- A vertical lift carriage needs a flag that trips a fork sensor at each end of its 360 mm travel, about 4 mm before the carriage meets a rubber buffer.
- Datum: centre of the carriage's end face, which is 12 wide and 140 high. It has M3 threads on its centreline, 40 above and below.
- Sensors: with the carriage at either end, that sensor's fork lies 84 to 90 from the datum along the travel, with its beam at 87. The slot is 6 wide, from 2.25 inside to 3.75 outside the end face. Its floor is 4 from the centreline, on the tool's side.
- Behind each sensor is an 8 mm hole in a cross bar, on the slot's middle. The flag may run into it when a buffer gives.
- Motion: 100 mm/s; no load but its own weight.
- Indoors, 20 to 25 °C, clean air. 200 a year.

One flat strip can serve both sensors, because they lie on the same line at opposite ends of the travel. I cut it by laser from 1.5 mm aluminium 5052; it needs no bend and no tool. At that thickness it has 2.25 mm on each side in the 6 mm slot.

The strip is 182 mm long, so each tip stands 91 mm from the middle. The beam is at 87 mm, which gives the 4 mm of warning.

The body is 10 mm wide and stays within the carriage's 12 mm face. That width would strike the slot's floor, 4 mm from the centreline, so the last 15 mm at each end narrow to 6 mm. This leaves 1 mm to the floor, and the tip also enters the 8 mm hole. The narrow part begins 76 mm from the middle, 8 mm short of the sensor, so a buffer can give without the shoulder arriving.

The piece is tumbled and anodised.

CAD program (CadQuery, mm):

```python
"""Lift flag."""

import cadquery as cq

SHEET = 1.5
CLEARANCE = {2.5: 2.9, 3: 3.4, 4: 4.5, 5: 5.5, 6: 6.6, 8: 9}


def both(v, about=0):
    return about - v, about + v


def grid(us, vs):
    return [(u, v) for u in us for v in vs]


def symmetric(right):
    """A whole outline from its right half."""
    return [*right, *[(-x, y) for x, y in reversed(right)]]


LIFT_FLAG_SCREWS_Z = both(40)

half_w, shoulder, tip_half_w, neck, tip = 5, 72, 3, 76, 91

result = (
    cq.Workplane("XY")
    .polyline(symmetric([(tip_half_w, -tip), (tip_half_w, -neck), (half_w, -shoulder), (half_w, shoulder), (tip_half_w, neck), (tip_half_w, tip)]))
    .close()
    .extrude(SHEET)
    .faces(">Z")
    .workplane(origin=(0, 0, 0))
    .pushPoints(grid([0], LIFT_FLAG_SCREWS_Z))
    .hole(CLEARANCE[3])
)
```
